The rocking head of a wire bonder turns on two small ball bearings in one hub. The hub's bore runs straight through without a shoulder, so a separate part has to set the distance between the bearings.

- Hub: aluminium, 22 mm long, bore 15.99 mm.
- Bearings: type 688, 8 x 16 x 5 mm, one flush with each end of the hub. Their outer rings are pressed in, the second one up against this part.
- The inner rings, Ø10.6, stand still on the shaft while the hub swings about 5°. Nothing that moves with the hub may touch them.
- A spring preloads the pair with 15 N along the axis.
- The part is dropped in by hand after the first bearing.
- Clean, dry room; 150 a year.

The distance to hold is 22 - 2 x 5 = 12 mm, and that length is the one size that matters. A plain ring turned and parted from 6061 bar gives it. The hub is aluminium too, so both grow alike when the machine warms up and the bearings keep their spacing.

The outside is 15.9 mm, 0.09 under the bore, so the ring drops in by hand. The bore is 14 mm: the ring bears on the outer rings only and stays 1.7 mm clear of the inner rings all round.

That leaves a wall of 0.95 mm. Its section is 45 mm², so the preload of 15 N means at most 15 / 45 = 0.3 MPa. The ring also gives the second bearing a firm stop when it is pressed home.

The model, in build123d:

```python
"""Head sleeve."""

from build123d import *

UP = (0, 0, 1)
RIGHT = (1, 0, 0)
BACK = (0, 1, 0)
HERE = Location()


def at(x, y, z, way=UP):
    """A place whose z axis points along way."""
    return Location(Plane((x, y, z), x_dir=BACK if abs(way[0]) == 1 else RIGHT if way[0] == 0 else None, z_dir=way))


BEARING = {"688": (8, 10.6, 16, 5), "624": (4, 6.9, 13, 5)}  # bore, inner ring, outside, width
BOND_Z = 232.5
FRAME_LEFT = -12
FRAME_RIGHT = 25
PIVOT = (150, BOND_Z)
CAM = (183, 305)
ARM_RIGHT = -14
HUB_LEFT = -36
LINK_LEFT = 34
PIVOT_BEARINGS = [at(x, *PIVOT, RIGHT) for x in (HUB_LEFT, ARM_RIGHT - 5, FRAME_RIGHT + 1, LINK_LEFT)]
CAM_BEARINGS = [at(x, *CAM, RIGHT) for x in (FRAME_LEFT, FRAME_RIGHT - 5)]
BEARING_PAIRS = {"Head": PIVOT_BEARINGS[:2], "Link": PIVOT_BEARINGS[2:], "Frame": CAM_BEARINGS}  # each pair has one bore, and a sleeve between its outer rings


def outline(points):
    """A face through corners (u, v) or (u, v, radius)."""
    with BuildSketch() as sketch:
        turn = sum(a[0] * b[1] - b[0] * a[1] for a, b in zip(points, [*points[1:], points[0]]))
        Polygon(*[p[:2] for p in (points if turn > 0 else points[::-1])], align=None)
        for u, v, radius in (p for p in points if len(p) == 3 and p[2] > 0):
            fillet(sketch.vertices().sort_by_distance((u, v, 0))[0], radius)
    return sketch.face()


def rect(u0, u1, v0, v1, radius=0):
    return [(u0, v0, radius), (u1, v0, radius), (u1, v1, radius), (u0, v1, radius)]


def turned(profile, mode=Mode.ADD, place=HERE):
    """Revolves an outline of (radius, z) about the z axis of a place."""
    revolve(place * (Plane.XZ * outline(profile)), Axis.Z.located(place), mode=mode)


pair = "Head"

(left, right), (_, _, outside, width) = BEARING_PAIRS[pair], BEARING["688"]
with BuildPart() as sleeve:
    turned(rect(7, (outside - 0.1) / 2, width, right.position.X - left.position.X))

result = sleeve.part
```
